- Job: turning body of a surgical manipulator; swings ±45° on a fixed hollow shaft and carries a linkage.
- Datum: front pivot, x = 0, rearward positive along the shaft axis.
- Bearings: 15 x 20 x 3.5 from x 37.5, pushed back by a wave washer that needs 0.5 mm; 15 x 24 x 5 from x 98, held by a spiral ring.
- Drive: an 8 mm dog from x 23 to 36, flat 3.5 below the axis, M3 set screw at x 26.5; 140 mNm peak.
- Pivots: x 0, faces 23 apart; x 107, faces 34 apart. 3 mm shoulder screws with M2 threads; at each pivot the one on the -y side has a spring washer under its head, which needs 0.4 mm.
- The front link's wall passes 3.7 mm ahead of the front pivot and leans to within 34° of the axis.
- End stop: M4 dog-point screw from below at x 86.5. Magnet, 2 mm, below at x 93.
- Weight carried: about 8 N.
- Ten a year.

It is a round body with everything on one axis, so I turn it from 6061 and mill only the nose and the cross holes. Outside it is 23 mm across at the front and widens to 34 at the rear, which gives the pivot faces their spacing and 4.2 to 5 mm of wall round the larger bearing.

The rear seat is 23.99 mm, a light press, with a groove behind it for the ring. The front seat is 20.02, so that the bearing can slide and the washer's force reaches both bearings.

The nose is a wedge whose flanks pass 3.4 mm from the pivot and stand 29° to the axis. The link's wall comes no nearer than 3.7 mm and 34°, so it clears at both ends of its swing.

At 140 mNm the edge of the drive screw's point, 1 mm from its middle, presses on the flat with 0.14 / 0.001 = 140 N, which an M3 bears. Each pivot has shallow 3 mm pilots that centre the shoulder screws, since M2 threads alone would not. Anodising finishes the outside.

The model, in build123d:

```python
"""Phi body. X runs back along the shaft's axis from the manipulator's remote centre, so the front pivot, the brief's x = 0, stands at x = 77."""

from math import cos, radians, sin, tan
from build123d import *

COARSE = {1.6: 0.35, 2: 0.4, 2.5: 0.45, 3: 0.5, 4: 0.7, 5: 0.8, 6: 1}
SIDES = (-1, 1)
X, Y, Z = Vector(1, 0, 0), Vector(0, 1, 0), Vector(0, 0, 1)


def thread(at, way, d, length, pitch=None, male=False, through=False):
    """A thread from its mouth along way."""
    ends = [[round(v, 3) for v in p] for p in (Vector(at), Vector(at) + way * length)]
    return {"male": male, "d": d, "pitch": pitch or COARSE[d], "from": ends[0], "to": ends[1], "through": through}


def polar(r, angle, centre=(0, 0)):
    return centre[0] + r * cos(radians(angle)), centre[1] + r * sin(radians(angle))


def both(half):
    """A symmetric outline from its half at positive second coordinates."""
    return [*half, *[(u, -v, *r) for u, v, *r in half[::-1] if v]]


REACH, SPAN = 77, 107  # remote centre to the front pivot; front to rear pivot
RISE, CRANK, LINK_GAP = 78, 21, 34
CHEEK, PLAY, PILOT = 2.5, 0.5, 0.9
PIVOT_BEARING = (3, 6, 2.5, 7.2)
FLANGE = 0.6
LAYER = PLAY + CHEEK + FLANGE
PIVOT_WASHER = 0.4
PILOTS = {-1: PILOT, 1: PILOT + PIVOT_WASHER}  # by side: the deeper one seats its screw's head on the bearing, the other leaves the washer its room
PIVOT_SHANKS = (PILOTS[1] + LAYER, PILOTS[1] + 2 * LAYER)
PIVOT_THREAD = 3
MODULE = 0.3
MAGNET_HOLE = 2.05
BODY_R, BODY_REAR_R, BODY_END = 11.5, 17, 191
PHI_FRONT_X = 114.5
PHI_REAR_X = 175
DOG_X = 100
DOG_D = 8
SHAFT_R = 8.5
PHI_HOME_X = 170
STOP_X = 163.5
STOP_SCREW = (4, 8)
WAVE_ROOM = 0.5
BODY_PROFILE = [(0, REACH - 3.4), (BODY_R, REACH - 3.4), (BODY_R, 146), (BODY_REAR_R, 180), (BODY_REAR_R, BODY_END - 0.4), (BODY_REAR_R - 0.4, BODY_END),
                (12.4, BODY_END), (11.995, BODY_END - 0.7), (11.995, PHI_REAR_X + 6.3), (12.6, PHI_REAR_X + 6.3), (12.6, PHI_REAR_X + 5), (11.995, PHI_REAR_X + 5), (11.995, PHI_REAR_X), (10.5, PHI_REAR_X),
                (10.5, 153), (10.01, 150), (10.01, PHI_FRONT_X - WAVE_ROOM), (SHAFT_R, PHI_FRONT_X - WAVE_ROOM), (SHAFT_R, PHI_FRONT_X - 1), (DOG_D / 2, PHI_FRONT_X - 1), (DOG_D / 2, DOG_X - 1), (0, DOG_X - 1)]
BODY_NOSE = both([(REACH - 7, 0, 3.2), (REACH + 14.5, BODY_R + 0.5), (REACH + 14.5, 20), (BODY_END + 1, 20)])
DOG_SCREW_X = 103.5
DOG_CLAMP_X = 109.5
MOTOR_SCREW_X = 128
SEAT_X = 229
SEAT_ANGLE = 48
NECK_SCREW_X = 210
SEAT = Pos(SEAT_X, 0, 0) * Rot(0, -SEAT_ANGLE, 0)  # the face on which a manipulator sits on its arm
SEAT_ENDS = (-26, 10)
SEAT_BOLT = (4, -5.5)
TONGUE_HW = 5
NECK_BOTTOM = SEAT_ENDS[0] * sin(radians(SEAT_ANGLE))
PSI_HW = 8.5
FRONT_HW = 24
CARRIER_HW = 9.5
TAIL_IN = PSI_HW + LAYER + PLAY
LINK_L = REACH + SPAN
BOARD_HOLES = (48.3, 166)
BOARD_SEATS = (8.7, 6.7)
STRUT_L = 70
NUT_TEETH = 50
PINION_TEETH = 40
PSI_DROP = MODULE * (NUT_TEETH + PINION_TEETH) / 2
PSI_BLOCK = (-4.5, 8, 5.5)
PSI_PLATE = 4
CAP_ENDS = (8, 17)
CAP_SCREWS = [(s * 6.7, -7.8) for s in SIDES]
BRACKET_HOLES = (7.3, 11.3)
CARRIER_X = (18.8, 33.5)
CARRIER_TOP = 128
STEP_HW = 8.7
CHANNEL = (5.5, 32.3, 34.3, 122.4)  # half width, floor, from, to
CHANNEL_RIB = (30.3, 104.5, 110.3)
SHAFT_X, SHAFT_Y = 12.6, 4.2
THETA_SHAFT = (SHAFT_X, SHAFT_Y)
Z_TEETH = 28
Z_MOTOR = (SHAFT_X + MODULE * Z_TEETH, -SHAFT_Y)
RAIL_Y = 7.4
RAIL_SCREWS = (39.5, 70, 99.5)
DOWEL_SEAT = 1.5
FOOT_SCREW = (18.5, 32)
HOUSING_TOP = 144
HOUSING_ROOM = 139.5
THETA_SEAT = 143
HEAD_HALF = 10
HEAD_SCREWS, AIR_TOP, AIR_Z, COUPLING_SCREW_Z = ((29.3, -6), (22.3, 6.2)), (29, 2.5), 138, 136.8
HOLDER_SCREW = (21.2, 118)
HOLDER_HW, HOLDER_STUD, PLATE_SCREW = 9.3, (3.8, 123), (21.8, 130.2)
BUMPER_SCREW_Z = 107.4
TRIP_SCREW = (21.1, 104)
HEAD_BOARD_AT = (29.8, 122.4)
HEAD_BOARD_HOLE = -8.5
RING_ENDS = (47.6, 52.6)
SPINDLE_TOP = 54.9
RING_PITCH = 0.35
TAPER_ENDS = (37, 42.3)
KEY_Z = 38.3
SLEEVE_R = 5.6
REST_Y = (-100, 78)
BACK_Y = 90
REST_SCREWS = [(x, 168) for x in (-70, 0, 70)]
LOCK_X = 81
LOCK_Z = 143.5
BAR_HW, BAR_Z, BAR_ENDS = 23, (83.3, 110.3), (-105.5, 102)
TENON_HW = 10
TENON_Z = sum(BAR_Z) / 2
TENON_BOLT_X = 6.5
TENON_BOLTS = [end - s * TENON_BOLT_X for s, end in zip(SIDES, BAR_ENDS)]
CHEEK_T = 6.35
CHEEK_SCREWS = (32, 75, 120)
ARM_AIR = (49, 86)
AIR_PORTS = [(s * 66, 112) for s in SIDES]
BACK_SCREWS = [(s * 72, z) for s in SIDES for z in (52, 80)]
COVER_SCREWS = [(s * 56, t * 27) for s in SIDES for t in SIDES]
RACK_W = 6
RACK_BOTTOM = 99.5
RACK_SCREWS = (-21, 21)
SPINDLE_BORE = 6.5
NUT_L = 12
X_KNOB = (36, 8)
Y_KNOB = (38, 17, 12.5)
Y_SCREW_ENDS = (-133.2, 84)
LEVER_R = 9.75
EAR_REACH = 13
EAR_ANGLES = (68, 170)
LEVER_SCREWS = [polar(EAR_REACH, angle) for angle in EAR_ANGLES]
ADAPTER_HL = 227
ADAPTER_W = 88.9
ADAPTER_H = 76.2
ADAPTER_Z = 17
ADAPTER_WALL = 4.76
END_T = 7
TABLE_PIN_X = 204
RAIL_Z = 46
RAIL_BOLTS = (-22, 22)
END_SCREW_X = 8
END_SCREWS = (-30, 30)
ADAPTER = Pos(0, BACK_Y + ADAPTER_W / 2, ADAPTER_Z + ADAPTER_H / 2)
COLUMN_Z = (122, 253)
TALL_LIFT = 50
COLUMN_ROOM = 150
FOOT_BOLT = (-116.8, 112.7)
HEAD_BOLTS = [(x, s * 23.8) for x in (-132.6, -110.4) for s in SIDES]
SHORT_Z = (56.4, 149.4)
WING_HW = 17
SHORT_RAILS = 17.5
SHORT_LIFT = 55
POST_X = (BAR_ENDS[1], 108)
ARM_NUT_Z = 67
ARM_GUIDE_H = 10
ARM_RAIL_X = POST_X[1] + ARM_GUIDE_H
ARM_RAIL_SCREWS = [SHORT_Z[0] + 12 + 20 * k for k in range(4)]
HORN_GAP = 25.6
HORN_BOLT = (107, 153)
COVER_HOLES = [(146.4, 108.5), (171.5, 111.5), (182.3, 135.5), (200.6, 135.5), (217.6, 135.5), (216.5, 107.6), (195, 90.6), (172.9, 73.2), (146.4, 63.8), (146.4, 86.3)]
WING_FLOOR = 13.5
SUPPLY_HOLES = (-20.5, 20.5)
SUPPLY = Pos(176.4, WING_FLOOR - 4, 94.9) * Rot(0, -37.5, 0) * Rot(90, 0, 0)
HEIGHT_SCREW_Z = 6
Y_KNOB_SCREW_Z = 5


def spot(frame, at):
    return (frame * Pos(Vector(at))).position


def pivot_taps(x, z, half_width, wall=None):
    return [thread((x, s * (half_width - PILOTS[s]), z), -s * Y, 2, wall - PILOTS[s] if wall else PIVOT_THREAD + 0.8, through=bool(wall)) for s in SIDES]


SEAT_BOLT_X, _, SEAT_BOLT_Z = spot(SEAT, (SEAT_BOLT[0], 0, SEAT_BOLT[1]))
THREADS = {
    "Adapter beam": [thread((x, -ADAPTER_W / 2, z - ADAPTER.position.Z), Y, 4, ADAPTER_WALL, through=True) for x, z in BACK_SCREWS],
    "Adapter end": [*[thread((END_T, y, RAIL_Z - ADAPTER.position.Z), -X, 6, 14) for y in RAIL_BOLTS],
                    thread((TABLE_PIN_X - ADAPTER_HL, 0, ADAPTER_WALL + 0.1 - ADAPTER_H / 2), Z, 6, 11, through=True),
                    *[thread((-END_SCREW_X, y, ADAPTER_WALL + 0.1 - ADAPTER_H / 2), Z, 4, 8) for y in END_SCREWS]],
    "Headrest": [*[thread((x, REST_Y[1], z), -Y, 4, 8.5) for x, z in REST_SCREWS], *[thread((s * (LOCK_X + x), REST_Y[0], LOCK_Z + z), Y, 2, 5) for s in SIDES for x, z in LEVER_SCREWS]],
    "Back plate": [thread((x, REST_Y[1], z), Y, 3, BACK_Y - REST_Y[1], through=True) for x, z in AIR_PORTS],
    "Side plate": [*[thread((0, REST_Y[1], z), -Y, 3, 9) for z in CHEEK_SCREWS], thread((CHEEK_T / 2, *ARM_AIR), -X, 3, CHEEK_T, through=True)],
    "Y stage": [thread((x, y, BAR_Z[0]), Z, 4, 9) for x, y in COVER_SCREWS],
    "X bar": [thread((x, RACK_W - BAR_HW, RACK_BOTTOM + 3), Y, 2, 5) for x in RACK_SCREWS],
    "Foot tongue": [thread((x, s * TENON_HW, z), -s * Y, d, 2 * TENON_HW, through=True) for s, d, (x, z) in ((-1, 6, FOOT_BOLT), (1, 5, (TENON_BOLTS[0], TENON_Z)))],
    "Arm post": [thread((TENON_BOLTS[1], TENON_HW, TENON_Z), -Y, 5, 2 * TENON_HW, through=True)],
    "Screw nut": [thread((0, 0, 0), Z, 6, NUT_L, through=True)],
    "Y screw": [thread((0, 0, Y_SCREW_ENDS[1]), -Z, 6, 34, male=True)],
    "Column screw": [thread((0, 0, COLUMN_ROOM + TALL_LIFT + 7), -Z, 6, TALL_LIFT + 32, male=True)],
    "Arm screw": [thread((0, 0, ARM_NUT_Z + NUT_L + SHORT_LIFT), -Z, 6, NUT_L + SHORT_LIFT + 1, male=True)],
    "Y knob": [thread((0, Y_KNOB[0] / 2, Y_KNOB_SCREW_Z), -Y, 3, (Y_KNOB[0] - SPINDLE_BORE) / 2 + 0.5, through=True)],
    "X knob": [thread((0, X_KNOB[0] / 2, X_KNOB[1] / 2), -Y, 3, X_KNOB[0] / 2 - 5.5, through=True)],
    "Height knob": [thread((0, 11, HEIGHT_SCREW_Z), -Y, 3, 8.3, through=True)],
    "Lever": [thread((0, -3.5, LEVER_R), -Z, 4, 6.4, through=True)],
    "Column": [thread((x, y, COLUMN_Z[1]), -Z, 3, 7) for x, y in HEAD_BOLTS],
    "Short arm": [*[thread((x, -WING_HW, z), Y, 1.6, 3.6) for x, z in COVER_HOLES], *[thread((HORN_BOLT[0], s * (HORN_GAP - 0.05), HORN_BOLT[1]), -s * Y, 3, 7.5) for s in SIDES],
                  *[thread(spot(SUPPLY, (x, 0, -4)), Y, 2, WING_HW - WING_FLOOR, through=True) for x in SUPPLY_HOLES],
                  *[thread((ARM_RAIL_X, s * SHORT_RAILS, z), X, 3, 6) for s in SIDES for z in ARM_RAIL_SCREWS]],
    "Neck": [thread((SEAT_BOLT_X, -TONGUE_HW, SEAT_BOLT_Z), Y, 5, 2 * TONGUE_HW, through=True), thread((NECK_SCREW_X, 0, NECK_BOTTOM), Z, 3, -NECK_BOTTOM - 5.7, through=True)],
    "Neck cone": [thread((PHI_REAR_X + 5, 0, 0), X, 14, 13, 1)],
    "Drive dog": [thread((DOG_CLAMP_X, 0, DOG_D / 2), -Z, 1.6, 2.8, through=True)],
    "Phi shaft": [thread((191, 0, 0), -X, 14, 9.2, 1, male=True), thread((MOTOR_SCREW_X, 0, SHAFT_R), -Z, 2, 2.1, through=True)],
    "Phi body": [*pivot_taps(REACH, 0, BODY_R), *pivot_taps(LINK_L, 0, BODY_REAR_R, 5.1), thread((DOG_SCREW_X, 0, -BODY_R), Z, 3, 7.8, through=True),
                 thread((STOP_X, 0, -14.5), Z, STOP_SCREW[0], 4.3, through=True)],
    "Front upright": [*pivot_taps(CRANK, RISE, FRONT_HW), *pivot_taps(CRANK, RISE - LINK_GAP, FRONT_HW)],
    "Upper link": [*[thread((x, 0, z), -Z, 2, z - 2.5, through=True) for x, z in zip(BOARD_HOLES, BOARD_SEATS)],
                   *[thread((LINK_L + x, s * (TAIL_IN + CHEEK), 0), -s * Y, 1.6, CHEEK, through=True) for x in BRACKET_HOLES for s in SIDES]],
    "Strut": [thread((STRUT_L, 0, 0), -X, 3, 8)],
    "Psi housing": [*pivot_taps(0, 0, PSI_HW, 4.8), thread((PSI_PLATE, 0, -PSI_DROP), X, 7, PSI_BLOCK[1] - PSI_PLATE, 0.5, through=True)],
    "Gear cap": [thread((CAP_ENDS[0], y, z), X, 1.6, 4.6) for y, z in CAP_SCREWS],
    "Carrier": [*pivot_taps(CRANK, RISE, CARRIER_HW, 4.3), *pivot_taps(CRANK, RISE - LINK_GAP, CARRIER_HW, 4.3), *[thread((CARRIER_X[0], s * RAIL_Y, z), X, 1.6, 3.5) for s in SIDES for z in RAIL_SCREWS],
                *[thread((x, y, CARRIER_TOP - DOWEL_SEAT), -Z, 2, 4.6) for x, y in HEAD_SCREWS], *[thread((x, s * CARRIER_HW, z), -s * Y, 1.6, CARRIER_HW - CHANNEL[0], through=True) for s in SIDES for x, z in (HOLDER_SCREW, TRIP_SCREW)],
                *[thread((HEAD_BOARD_AT[0], s * STEP_HW, HEAD_BOARD_AT[1] + HEAD_BOARD_HOLE), -s * Y, 1.6, STEP_HW - CHANNEL[0] + 0.2, through=True) for s in SIDES],
                thread((CARRIER_X[1], 0, BUMPER_SCREW_Z), -X, 1.6, CARRIER_X[1] - CHANNEL_RIB[0], through=True), thread((FOOT_SCREW[0], CARRIER_HW, FOOT_SCREW[1]), -Y, 1.6, 3.3)],
    "Bearing plate": [thread((PLATE_SCREW[0], s * HEAD_HALF, PLATE_SCREW[1]), -s * Y, 1.6, depth, through=True) for s, depth in ((-1, 1.5), (1, 3.1))],
    "Instrument holder": [thread((HOLDER_STUD[0], s * HOLDER_HW, HOLDER_STUD[1]), -s * Y, 1.6, 4, through=True) for s in SIDES],
    "Gear housing": [thread((*Z_MOTOR, HOUSING_TOP), -Z, 7, HOUSING_TOP - HOUSING_ROOM, 0.5, through=True), thread((*THETA_SHAFT, THETA_SEAT), -Z, 5, THETA_SEAT - HOUSING_ROOM, 0.5, through=True),
                     thread((*AIR_TOP, HOUSING_TOP), -Z, 3, 3.4), thread((32.5, AIR_TOP[1], AIR_Z), -X, 3, 3.2), *[thread((SHAFT_X, s * HEAD_HALF, COUPLING_SCREW_Z), -s * Y, 2, d, through=True) for s, d in ((1, 2.4), (-1, 2.6))]],
    "Shaft coupling": [thread((0, 2.75, COUPLING_SCREW_Z), -Y, 1.6, 5.5, through=True)],
    "Theta spindle": [thread((0, 0, 42.5), Z, 8, 1.8, RING_PITCH, male=True), thread((0, 0, SPINDLE_TOP), -Z, 8, 1.9, RING_PITCH, male=True)],
    "Spindle nut": [thread((0, 0, RING_ENDS[1] + FLANGE), Z, 8, SPINDLE_TOP - RING_ENDS[1] - FLANGE, RING_PITCH, through=True)],
    "Clamp sleeve": [thread((0, 0, TAPER_ENDS[1]), -Z, 8, 1.8, RING_PITCH, male=True), thread((SLEEVE_R, 0, KEY_Z), -X, 1.6, 3.2, through=True)],
    **{name: [thread((0, 0, -shank - PIVOT_THREAD), Z, 2, PIVOT_THREAD - 0.8, male=True)] for name, shank in zip(("Pivot screw", "Long pivot screw"), PIVOT_SHANKS)},
}
CUT, KEEP = Mode.SUBTRACT, Mode.INTERSECT


def outline(plane, corners):
    """A sketch through corners (u, v), or (u, v, radius) where the corner is rounded."""
    runs = []
    for before, corner, after in zip(corners[-1:] + corners[:-1], corners, corners[1:] + corners[:1]):
        p = Vector(*corner[:2])
        a, b = (Vector(*before[:2]) - p).normalized(), (Vector(*after[:2]) - p).normalized()
        half, r = radians(a.get_angle(b)) / 2, corner[2] if len(corner) > 2 else 0
        runs.append([p + a * (r / tan(half)), p + (a + b).normalized() * (r / sin(half) - r), p + b * (r / tan(half))] if r else [p])
    with BuildSketch(plane) as sketch:
        with BuildLine():
            for run, following in zip(runs, runs[1:] + runs[:1]):
                if len(run) == 3:
                    ThreePointArc(*run)
                if (run[-1] - following[0]).length > 1e-6:
                    Line(run[-1], following[0])
        make_face()
    return sketch.sketch


def side(corners, y0, y1, mode=Mode.ADD):
    """Extrudes an (x, z) outline from y0 to y1."""
    extrude(outline(Plane.XZ.offset(-y0), corners), y1 - y0, dir=Y, mode=mode)


def boss(at, way, d, length, mode=Mode.ADD):
    with Locations(Plane(Vector(at), z_dir=way)):
        Cylinder(d / 2, length, align=(Align.CENTER, Align.CENTER, Align.MIN), mode=mode)


def hole(at, way, d, depth):
    boss(at, way, d, depth, CUT)


def tapped(threads):
    """Tapped holes at their major diameter; the tap drill goes two pitches deeper in a blind one."""
    for t in THREADS[threads] if isinstance(threads, str) else threads:
        if not t["male"]:
            run = Vector(t["to"]) - Vector(t["from"])
            hole(Vector(t["from"]) - run.normalized() * 0.3 * t["through"], run, t["d"], run.length + 0.3 * t["through"])
            if not t["through"]:
                hole(t["from"], run, t["d"] - t["pitch"], run.length + 2 * t["pitch"])


def turned(profile, axis=Axis.Z, mode=Mode.ADD):
    """Revolves (radius, length) corners."""
    revolve(outline(Plane.XZ if axis == Axis.Z else Plane((0, 0, 0), x_dir=Z, z_dir=Y), profile), axis, mode=mode)


def pivot_pilots(x, z, half_width):
    for s in SIDES:
        hole((x, s * half_width, z), -s * Y, PIVOT_BEARING[0], PILOTS[s])


with BuildPart() as p:
    turned(BODY_PROFILE, Axis.X)
    side(BODY_NOSE, -20, 20, KEEP)
    pivot_pilots(REACH, 0, BODY_R)
    pivot_pilots(LINK_L, 0, BODY_REAR_R)
    hole((PHI_HOME_X, 0, 0), -Z, MAGNET_HOLE, BODY_REAR_R)
    tapped("Phi body")

result = p.part
```
